The long part of a crimper's handle is a tube, and this note covers that alone. Measure from its mouth, the end nearest the head.

It is held on a steel shank 22.05 mm in diameter and 42 mm long. A 5 × 26 mm spring pin, tight in the shank, crosses both 24 mm from the mouth, in the plane in which the handle is pushed. The pin has to pass even if the tube goes on 2° askew. At the other end a closed rubber grip is stretched over the tube; the hand's centre is 381 mm from the mouth and 54 mm short of the tube's end.

A hard push is 500 N at the hand's centre, square to the tube. It lives on damp sites and gets knocked about, so it needs a tough, visible colour. Weight counts, as the tool is held up by hand. There are two on each tool, 10,000 a year.

The length follows from the hand: 381 + 54 = 435 mm. I take cold-drawn C45 tube, 25.4 mm outside with a 1.8 mm wall, sawn to length.

The drawn bore is 21.8 mm, so the first 44 mm is reamed to 22.00 mm, which presses 0.05 mm tight on the shank. The cross holes are 6 mm for a 5 mm pin; half a millimetre a side at the tube's surface allows the 2°.

These holes lie where bending stress is highest. If the tube carried the whole moment there, it would see 500 × 357/490 = 360 MPa, below the roughly 500 MPa at which cold-drawn C45 yields. Just past the shank's end it is 500 × 339/703 = 240 MPa.

Red powder coat gives colour and protection. The reamed seat is masked, as a coat would spoil the press fit. The cross holes show which end goes first.

CAD program (CadQuery, mm):

```python
"""Handle tube."""

import cadquery as cq

SHANK_L = 42
SHANK_LEAD = 2
TUBE_SEAT = 22
CROSS_AT = 24
CROSS_CLEAR = 6  # the tube's holes let it be pressed on 2 degrees askew
TUBE_D, TUBE_L = 25.4, 435
TUBE_WALL = 1.8  # cold-drawn to its bore

tube = (
    cq.Workplane("YZ")
    .circle(TUBE_D / 2)
    .circle(TUBE_D / 2 - TUBE_WALL)
    .extrude(TUBE_L)
)
seat = cq.Workplane("YZ").circle(TUBE_SEAT / 2).extrude(SHANK_L + SHANK_LEAD)
cross = (
    cq.Workplane("XZ")
    .center(CROSS_AT, 0)
    .circle(CROSS_CLEAR / 2)
    .extrude(TUBE_D, both=True)
)

result = tube.cut(seat).cut(cross)
```
